- Holds one rotor motor at the end of a drone's tubular arm, and the landing leg under it.
- Datum: motor axis x = 0, outward positive; z = 0 is the tube's axis.
- Tube: 16 mm outside, ends at x = -27. A separate clamp half, 6 mm wide, presses on it from above at x = -36 with two M3 screws 22 mm apart.
- Motor: base face z = -0.3, 32 mm across, four M3 threads on a 25 mm circle, open centre. Its rotating bell is 52 mm across and starts 7 mm above the base.
- Three leads leave the tube for a connector of 21 × 11.7 × 5 mm under the motor, then loop out past the tip.
- Leg bracket: flat against z = -10, M3 screws at x = -26 and bolts at x = 33, both at y = ±11.
- Loads: 12.5 N thrust upward, 0.4 N m about the motor axis, 26 N upward through the leg at x = 9.
- 80 a year; every gram counts.

Tube seat and motor face must be parallel, or the rotor leans. Milling both in one set-up from 6061 gives that; a second set-up from below opens the lead channel.

The cradle is 75 mm long and 31 mm wide, swelling to 38 mm round the motor. Its lower half-seat holds the last 12 mm of the tube, and the clamp half screws into it. The leg's load tips the cradle about the tube's end harder than thrust does: 26 × 36 / 9 = 104 N in the two clamp screws.

A 3 mm floor carries the motor, with short screws from below. Under it a 13 mm channel runs from the tube to the tip, deep enough for the connector, and widens to 25 mm to reach the motor's screws. This also removes weight.

At the tip a bar rises to z = 8. It stands 4 mm outside the bell, and the leg's outer bolts pass through it.

The part in CadQuery (millimetres):

```python
"""Motor cradle. The tube's lower seat, the motor's floor over a channel for its leads, and a guard at the tip."""

import cadquery as cq

PLATE_GAP = 20
ARM_D = 16
ARM_ROOT = 127
ARM_L = 150
CLAMP_T = 6
CLAMP_PITCH = 22
CLAMP_GAP = 0.3
MOTOR_R = 304
CRADLE_X, CRADLE_W, CRADLE_BULGE, CRADLE_FLOOR, CRADLE_GUARD = (-39, 36), 31, 19, 3, (6, 8)
CHANNEL_W = 13
CRADLE_POCKET = ((-21, 28), 25)
CRADLE_BLEND, CRADLE_CORNER, CHANNEL_R, SHAFT_HOLE = 12, 2, 3.5, 9
TUBE_END = ARM_ROOT + ARM_L - MOTOR_R
CAP_X = CRADLE_X[0] + CLAMP_T / 2
LEG_SCREW_X = -26
MOTOR_PCD = 25
CLEAR = {2: 2.4, 2.2: 2.7, 2.5: 2.9, 3: 3.4}
FAR = 200

CAP_HOLES, LEG_HOLES, GUARD_HOLES = (
    [(x, -CLAMP_PITCH / 2), (x, CLAMP_PITCH / 2)]
    for x in (CAP_X, LEG_SCREW_X, CRADLE_X[1] - CRADLE_GUARD[0] / 2)
)


def rounded_block(x, width, z, r):
    return (
        cq.Workplane("XY", origin=(x[0], 0, z[0]))
        .box(x[1] - x[0], width, z[1] - z[0], centered=(False, True, False))
        .edges("|Z")
        .fillet(r)
    )


def cradle_blank():
    bottom, top = -PLATE_GAP / 2, CRADLE_GUARD[1]
    bulge = cq.Workplane("XY", origin=(0, 0, bottom)).circle(CRADLE_BULGE).extrude(top - bottom)
    return (
        rounded_block(CRADLE_X, CRADLE_W, (bottom, top), CRADLE_CORNER)
        .union(bulge)
        .edges("|Z")
        .filter(lambda e: abs(e.Center().x) < CRADLE_BULGE - 1)
        .fillet(CRADLE_BLEND)
    )


def channels():
    """A channel from the tube to the tip, for the leads and their plug, and a pocket for the motor's screws."""
    top = -CLAMP_GAP - CRADLE_FLOOR
    return [
        rounded_block(x, width, (top - PLATE_GAP, top), CHANNEL_R)
        for x, width in (((TUBE_END - 1, CRADLE_X[1] + 11), CHANNEL_W), CRADLE_POCKET)
    ]


above_floor = cq.Workplane("XY", origin=(-FAR, 0, -CLAMP_GAP)).box(
    FAR + CRADLE_X[1] - CRADLE_GUARD[0], FAR, FAR, centered=(False, True, False)
)

part = cradle_blank().cut(above_floor)
for channel in channels():
    part = part.cut(channel)

# the seat runs out round, into the channel
tube_seat = (
    cq.Workplane("XY")
    .moveTo(CRADLE_X[0], 0)
    .lineTo(CRADLE_X[0], ARM_D / 2)
    .lineTo(TUBE_END, ARM_D / 2)
    .tangentArcPoint((TUBE_END + ARM_D / 2, 0), relative=False)
    .close()
    .revolve(360, (0, 0, 0), (1, 0, 0))
)

result = (
    part.cut(tube_seat)
    .copyWorkplane(cq.Workplane("XY", origin=(0, 0, CRADLE_GUARD[1])))
    .polarArray(MOTOR_PCD / 2, 45, 360, 4)
    .hole(CLEAR[3])
    .pushPoints(GUARD_HOLES)
    .hole(CLEAR[3])
    .pushPoints(CAP_HOLES + LEG_HOLES)
    .hole(3)  # M3
    .pushPoints([(0, 0)])
    .hole(SHAFT_HOLE)
)
```
